- One of two posts that hold an upright electronics rack at the rear of a tracked robot.
- Datum: the post's foot, on top of a 40 mm slotted cross rail whose groove opens upward, 8.2 mm wide.
- The head of an M8 screw sits in that groove, with its thread pointing up on the post's axis.
- A corner bracket on one side face takes an M6 screw 22 mm up.
- The rack plate lies on the rear face, with M6 screws 34 and 352 mm up. Its top edge is at 370 mm, and nothing may stand above it.
- Load: half of a rack of about 4 kg, centred 187 mm up, in shocks of 2 g. That is some 7 N m at the foot.
- Outdoors, in rain. Thirty a year.

Every neighbour but the foot screw holds on with M6 in a side face, and the foot screw comes up the middle. Slotted 40 × 40 mm profile in 6063-T6 offers both: a groove in each face for M6 nuts, and a 6.8 mm core hole that is already the right size to tap M8. So the post is sawn to 370 mm, tapped 22 mm deep at the foot only, and anodised black.

No holes are drilled for the rack plate or the bracket. Their nuts slide to height, which also takes up the plate's tolerance.

Strength decides nothing here. With a section modulus of about 4,070 mm³, 7 N m gives under 2 MPa. The 40 mm width matters for the foot, which stands square on the rail and keeps the post from rocking on its single screw.

The part in CadQuery (millimetres):

```python
"""Rack upright."""

import cadquery as cq

BOTH = (1, -1)  # left and right, or front and rear


def corners(x, y):
    return [(a * x, b * y) for a in BOTH for b in BOTH]


DECK_Z = 290
RAIL = 40
SECTIONS = {30: (2.2, 8.25, 5, 9, 4.2), 40: (2.5, 10.25, 8.5, 13.5, 6.5)}  # the light series: lip, half width behind it, its depth, depth of the floor, corner void
SLOT_W, CORE_HOLE, END_TAP = 8.2, 6.8, 22
VOID_WALL = 1.6
RAIL_TOP = DECK_Z + RAIL
RACK_TOP = 700


def slotted(size, length):
    """A slotted profile: four grooves for hammer nuts, a core hole for M8, and a void in each corner."""
    lip, half, wide_to, floor, void = SECTIONS[size]
    face, low = size / 2, half - (floor - wide_to)
    side = [(face + 1, SLOT_W / 2), (face - lip, SLOT_W / 2), (face - lip, half), (face - wide_to, half), (face - floor, low)]
    slot = cq.Workplane("XY").polyline(side + [(x, -y) for x, y in side[::-1]]).close().extrude(length)
    voids = (
        cq.Workplane("XY")
        .pushPoints(corners(face - VOID_WALL - void / 2, face - VOID_WALL - void / 2))
        .rect(void, void)
        .extrude(length)
        .edges("|Z")
        .fillet(1.2)
    )
    profile = cq.Workplane("XY").rect(size, size).extrude(length).edges("|Z").fillet(1.5)
    for i in range(4):
        profile = profile.cut(slot.rotate((0, 0, 0), (0, 0, 1), 90 * i))
    core = cq.Workplane("XY").circle(CORE_HOLE / 2).extrude(length)
    return profile.cut(voids).cut(core)


upright = slotted(RAIL, RACK_TOP - RAIL_TOP)
upright = upright.cut(cq.Workplane("XY").circle(8 / 2).extrude(END_TAP))

result = upright
```
